- Job: stiffens the top edge of a small aeroplane's pod, in the corner between a thin side panel and the open top.
- Datum: front face of the pod, x aft.
- Runs between the nose bulkhead's rear face at x = 6 mm and the firewall's front face at x = 664 mm.
- Crosses four formers, each 3 mm thick, with front faces at x = 147, 375, 494 and 571 mm. They will be notched to suit.
- Room: trays are lowered through the top and leave 8 mm beside each side panel.
- Load: about 125 N along its length, pull in a 4 g manoeuvre or push when the nose wheel lands hard.
- Indoors in the pod, some fuel vapour.
- Two a year.

The load is small, so buckling sets the section. The longest free length is between the formers at 150 and 375 mm, 225 mm. I ignore the help of the side panel.

Straight-grained spruce is light and stiff along the grain, about 10 GPa, and glues well. A 6 mm square strip buckles at π² x 10,000 x 108 / 225² = 210 N, against 125 N. A 5 mm strip would go at about 100 N. The direct stress is only 125 / 36 = 3.5 MPa.

Six millimetres also leaves 2 mm between the strip and a passing tray. The length is 658 mm, which fills the space between bulkhead and firewall.

It is a plain sawn strip, cut square at both ends. There are no notches in it: those belong in the formers, where they don't weaken the strip.

CAD program (build123d, mm):

```python
"""Upper longeron. Drawn along z, which runs aft in the pod; z = 0 is its front end, at the pod's x = 6."""

from build123d import *

THICK_PLY = 6
STRINGER = 6
POD_L = 670
FIREWALL_X = POD_L - THICK_PLY


def patch(x0, x1, y0, y1, radius=0):
    """A rectangle between these limits."""
    with BuildSketch() as face:
        with Locations(((x0 + x1) / 2, (y0 + y1) / 2)):
            RectangleRounded(abs(x1 - x0), abs(y1 - y0), radius) if radius else Rectangle(abs(x1 - x0), abs(y1 - y0))
    return face.sketch


def prism(section, length):
    with BuildPart() as body:
        with BuildSketch():
            add(section)
        extrude(amount=length)
    return body.part


size = STRINGER
length = FIREWALL_X - THICK_PLY

result = prism(patch(-size / 2, size / 2, -size / 2, size / 2), length)
```
